Welders change a robot's torch often, and the wire tip must come back within 0.5 mm without reteaching. This clamp holds the torch on its bracket.

Datum: the torch's axis (z, toward the nozzle), at the middle of the clamp.

- Torch body Ø48 mm, with a key 6 mm wide, from z 13 to 21, that stands out to radius 28 on the +y side. The torch goes in toward -z.
- A Ø58 shoulder on the torch stops it at z 21.
- Bracket: a flat face 50 mm wide at x 35.5, with two M6 screws at y ±18, z 0.
- The wire tip lies 61 mm off the torch's axis, so any twist moves it.
- The torch weighs about 1 kg; its hose pulls with up to 50 N.
- One hand tool for a change; heat and spatter.
- 400 a year.

Three things fix the torch: a bore for its axis, an end face for its depth and a keyway for its direction. The keyway is 6.075 ±0.025 mm wide for a 6 mm key. At its widest, 6.10 mm, the play of ±0.05 mm at about 25 mm radius moves the wire tip by 0.24 mm from end to end, with room left for wear. A 6.2 mm keyway would let the tip move 0.49 mm, only just inside the 0.5 allowed, and leave nothing for milling: 0.05 mm too wide, it would let the tip move 0.61 mm, which misses by 0.11. The keyway's round end stays about 0.2 mm clear of the key's, so that the torch lies against the bore and not on its key. The key only finds the angle; friction in the bore then holds it.

I mill the clamp from a 6061 block, 42 mm long, so that bore, end face and foot are true to each other. The ring is 10 mm thick, and about 6 mm behind the keyway.

A 2 mm slit opposite the keyway lets the ring close. One M5 screw, 41 mm from the axis, draws it together and threads into the far ear, so there is no nut to drop. The foot is as wide as the bracket and has two M6 threads, 13 mm deep.

The part in CadQuery (millimetres):

```python
"""Torch clamp."""

import math
import cadquery as cq

TORCH_D, CLAMP_D, CLAMP_L, CLAMP_FOOT = 48, 68, 42, 35.5
BRACKET_W = 50
LEAD = 0.5
FOOT_TAP_D, FOOT_TAP_CORE, FOOT_TAP_DEPTH, FOOT_TAP_DRILLED = 6, 5, 13, 15.5
PINCH_Y, PINCH_HALF, PINCH_END, SLIT = -41, 11, -48, 2
PINCH_CLEAR, PINCH_TAP_D = 5.5, 5
KEY_W, KEY_DEPTH = 6, 8  # on the torch's body
KEYWAY_START, KEYWAY_END = TORCH_D / 2 - 3, TORCH_D / 2 + 1.2
KEYWAY_W, KEYWAY_DEPTH = KEY_W + 0.075, KEY_DEPTH + 1  # 6.05 to 6.10 wide, and clear of the key's end; the key only finds the neck's direction, and the clamp holds it


def keyway(width, depth, taper=0):
    """A round-ended slot, sunk from the top face."""
    length = KEYWAY_END - KEYWAY_START
    top = cq.Plane(
        origin=(0, (KEYWAY_START + KEYWAY_END) / 2, CLAMP_L / 2),
        xDir=(0, 1, 0),
        normal=(0, 0, -1),
    )
    return cq.Workplane(top).slot2D(length + width, width).extrude(depth, taper=taper)


def foot_tap(y):
    """A tapped blind hole in the foot, with its core hole and drill point."""
    r, core = FOOT_TAP_D / 2, FOOT_TAP_CORE / 2
    point = core * math.tan(math.radians(20))
    return (
        cq.Workplane("XY", origin=(CLAMP_FOOT, y, 0))
        .polyline([
            (0, 0),
            (0, r),
            (-FOOT_TAP_DEPTH, r),
            (-FOOT_TAP_DEPTH, core),
            (-FOOT_TAP_DRILLED, core),
            (-FOOT_TAP_DRILLED - point, 0),
        ])
        .close()
        .revolve(360, (0, 0), (1, 0))
    )


def on_barrel(edge):
    """Whether an upright edge lies where the barrel meets the foot or the pinch lugs."""
    c = edge.Center()
    return abs(math.hypot(c.x, c.y) - CLAMP_D / 2) < 0.01 and abs(c.y) > 0.01


foot = cq.Workplane("XY").box(CLAMP_FOOT, BRACKET_W, CLAMP_L).translate((CLAMP_FOOT / 2, 0, 0))
lugs = cq.Workplane("XY").box(2 * PINCH_HALF, -PINCH_END, CLAMP_L).translate((0, PINCH_END / 2, 0))

clamp = (
    cq.Workplane("XY")
    .circle(CLAMP_D / 2)
    .extrude(CLAMP_L / 2, both=True)
    .union(foot)
    .union(lugs)
    .edges("|Z")
    .filter(on_barrel)
    .fillet(6)
)

# torch bore and keyway, with their lead-ins
clamp = (
    clamp.faces(">Z")
    .workplane(origin=(0, 0, 0))
    .cskHole(TORCH_D, TORCH_D + 2 * LEAD, 90)
    .cut(keyway(KEYWAY_W, KEYWAY_DEPTH))
    .cut(keyway(KEYWAY_W + 2 * LEAD, LEAD, taper=45))
)

# slit
clamp = clamp.cut(
    cq.Workplane("XY").box(SLIT, -PINCH_END, CLAMP_L).translate((0, PINCH_END / 2, 0))
)

# foot taps
for y in (18, -18):
    clamp = clamp.cut(foot_tap(y))

# pinch screw: clearance hole in one lug, thread in the other
pinch_hole = (
    cq.Workplane("YZ", origin=(-PINCH_HALF, PINCH_Y, 0)).circle(PINCH_CLEAR / 2).extrude(PINCH_HALF)
)
pinch_tap = cq.Workplane("YZ", origin=(0, PINCH_Y, 0)).circle(PINCH_TAP_D / 2).extrude(PINCH_HALF)

result = clamp.cut(pinch_hole).cut(pinch_tap)
```
